This is the steel inside the upper lever of a one-hand crimper; a soft handle will be moulded round it. Datum: x rearward from the jaws, z up, cable axis at z 15.5, lever shut.

- It turns on a 7.35 mm hardened bush at x 110.5, z 22.
- A 5.85 mm pin at x 93.5, z 23.7 takes its force to two links, whose inner faces stand 13.3 mm apart.
- Between its sides sits a return spring, 8.9 mm wide and 5.9 mm in radius round the bush. One spring leg needs a seat above it, near x 76, z 38.
- Connectors and a knurled head below it reach up to z 23, from x 0 to 60.

A hard squeeze is 400 N, centred at x 40. The handle should be supported to within about 10 mm of its tip at x -11. The tool must be light and works in damp places. 50,000 a year.

A folded channel gives two bearings for each pin and a hollow for the spring, with little weight. I use 1.6 mm C45 sheet from a progressive die, hardened and blackened. Outside it is 13 mm wide, which clears the links; inside, 9.8 mm takes the spring.

The web is on top, at z 40, from x -4 to 80. Its underside is the seat for the spring's leg, and the cheeks stay above z 31 over the connector.

The weakest place is just behind the web's end, where only two cheeks 10.6 mm high remain. The squeeze acts 40 mm ahead of it: 400 x 40 / (2 x 1.6 x 10.6²/6) = 267 MPa, which hardened C45 carries easily.

The holes are 7.5 and 6 mm, for 0.15 mm of play, and are reamed in line so that both cheeks share the load.

The part in CadQuery (millimetres):

```python
"""Lever core."""

import cadquery as cq

PIVOT = (110.5, 22)
LINK_PIN = (93.5, 23.7)
BUSH_HOLE = 7.5
PIN_HOLE = 6
SHEET = 1.6
BEND_R = 2.4
STEEL_REAR = 116.3
CORE_W, CORE_TOP, CORE_FRONT, WEB_END = 13, 40, -4, 80
CORE_ROOM_W, WEB_Z = CORE_W - 2 * SHEET, CORE_TOP - SHEET
CORE_CHEEK = [(CORE_FRONT, 33.3, 1), (45, 33.3, 10), (62, 31, 5), (76, 26, 10), (90.5, 17.7, 6), (STEEL_REAR, 16, 5.5), (STEEL_REAR, 27, 4.5), (WEB_END, 34.3, 1)]


def outline(corners):
    """A face through corners, rounded where they carry a radius."""
    points = [corner[:2] for corner in corners]
    sketch = cq.Sketch().polygon([*points, points[0]])
    for x, y, *radius in corners:
        if radius:
            sketch = sketch.vertices(cq.selectors.NearestToPointSelector((x, y, 0))).fillet(radius[0]).reset()
    return sketch


def trough(width, back, edge, radius):
    """A long bar along x, from the height back, where its corners are round, to the height edge."""
    return (
        cq.Workplane("XY", origin=(0, 0, edge))
        .box(260, width, back - edge, centered=(True, True, False))
        .edges("|X and >Z")
        .fillet(radius)
    )


def make_lever_core():
    side = (
        outline([(CORE_FRONT, CORE_TOP + 1), *CORE_CHEEK, (WEB_END, CORE_TOP + 1)])
        .push([PIVOT])
        .circle(BUSH_HOLE / 2, mode="s")
        .reset()
        .push([LINK_PIN])
        .circle(PIN_HOLE / 2, mode="s")
        .reset()
    )
    return (
        trough(CORE_W, CORE_TOP, 10, BEND_R + SHEET)
        .cut(trough(CORE_ROOM_W, WEB_Z, 9, BEND_R))
        .intersect(cq.Workplane("XZ").placeSketch(side).extrude(CORE_W, both=True))
    )


result = make_lever_core()
```
